A hollow-shaft encoder is clamped on a motor's shaft. This piece stops its body from turning, yet lets it follow the shaft.
- Datum: shaft axis; x across, y up.
- Fixed side: two posts with M3 threads at x = ±26.5.
- Encoder side: two M3 threads at y = ±14; spacers of 1 mm keep the 29 g body and board off the plate.
- The encoder's 14 mm hub passes through the middle and meets a 16 mm shaft neck there.
- Movement: 0.02 mm run-out in any direction at 1500 rpm, and about 0.1 mm endwise. The forces on the encoder's bearing surfaces should stay at a few newtons.
- Room: a 68 mm circle.
- Dry, warm space. 10,000 a year.

The plate must be stiff in one sense only, turning about the shaft. Two crossed pairs of leaves do this. The encoder's screws sit on leaves that run along x and bend in y; the posts hold leaves that run along y and bend in x. Turning would have to stretch the leaves lengthwise.

Each free length is about 11 mm, 1 mm wide and 0.3 mm thick. Four of them side by side give 4 x 12 x 193,000 x 0.025 / 11³ = 174 N/mm, so 0.02 mm of run-out costs 3.5 N. Endwise they bend across their thin side and yield far more easily.

Hard 301 strip is springy as supplied, so the plate is pierced and blanked with no heat treatment. The frame is 46 mm square with a 30 by 38 mm window for the shaft. Corners in the leaves have 1 mm radii against cracking, except at the ends of the 1.5 mm slots beside the posts' leaves, where the radius is 0.75 mm.

The part in CadQuery (millimetres):

```python
"""Spring plate."""

import cadquery as cq

CLEARANCE = {3: 3.4, 4: 4.5, 5: 5.5}
ENCODER_POST_AT = 26.5
ENCODER_SCREW_AT = 14
PLATE_T, PLATE_W, PLATE_R, PLATE_ARM_W = 0.3, 46, 7, 9
LEAF_W, LEAF_SLOT, PLATE_WINDOW, PLATE_EYE_D = 1, (32, 1.5), (30, 38), 8
POST_POINTS = [(ENCODER_POST_AT, 0), (-ENCODER_POST_AT, 0)]
ENCODER_SCREW_POINTS = [(0, ENCODER_SCREW_AT), (0, -ENCODER_SCREW_AT)]


def plate_profile():
    """A frame on two crossed pairs of leaves: stiff against turning, soft along the shaft and across it."""
    leaves = cq.Workplane("XY").pushPoints(ENCODER_SCREW_POINTS).rect(PLATE_W, LEAF_W).extrude(PLATE_T)
    eyes = cq.Workplane("XY").pushPoints(ENCODER_SCREW_POINTS).circle(PLATE_EYE_D / 2).extrude(PLATE_T)
    window = (
        cq.Workplane("XY")
        .rect(*PLATE_WINDOW)
        .extrude(PLATE_T)
        .cut(leaves)
        .cut(eyes)
        .edges("|Z")
        .fillet(LEAF_W)
    )
    arms = cq.Workplane("XY").slot2D(2 * ENCODER_POST_AT + PLATE_ARM_W, PLATE_ARM_W).extrude(PLATE_T)
    slots = (
        cq.Workplane("XY")
        .rarray(PLATE_W - 2 * LEAF_W - LEAF_SLOT[1], 1, 2, 1)
        .slot2D(*LEAF_SLOT, angle=90)
        .extrude(PLATE_T)
    )
    arm_roots = cq.selectors.BoxSelector(
        (-ENCODER_POST_AT + 1, -PLATE_ARM_W, -PLATE_T),
        (ENCODER_POST_AT - 1, PLATE_ARM_W, 2 * PLATE_T),
    )
    return (
        cq.Workplane("XY")
        .rect(PLATE_W, PLATE_W)
        .extrude(PLATE_T)
        .edges("|Z")
        .fillet(PLATE_R)
        .union(arms)
        .edges("|Z")
        .edges(arm_roots)
        .fillet(LEAF_W)
        .cut(window)
        .cut(slots)
    )


plate = (
    plate_profile()
    .faces(">Z")
    .workplane(origin=(0, 0, 0))
    .pushPoints(POST_POINTS + ENCODER_SCREW_POINTS)
    .hole(CLEARANCE[3])
)

result = plate
```
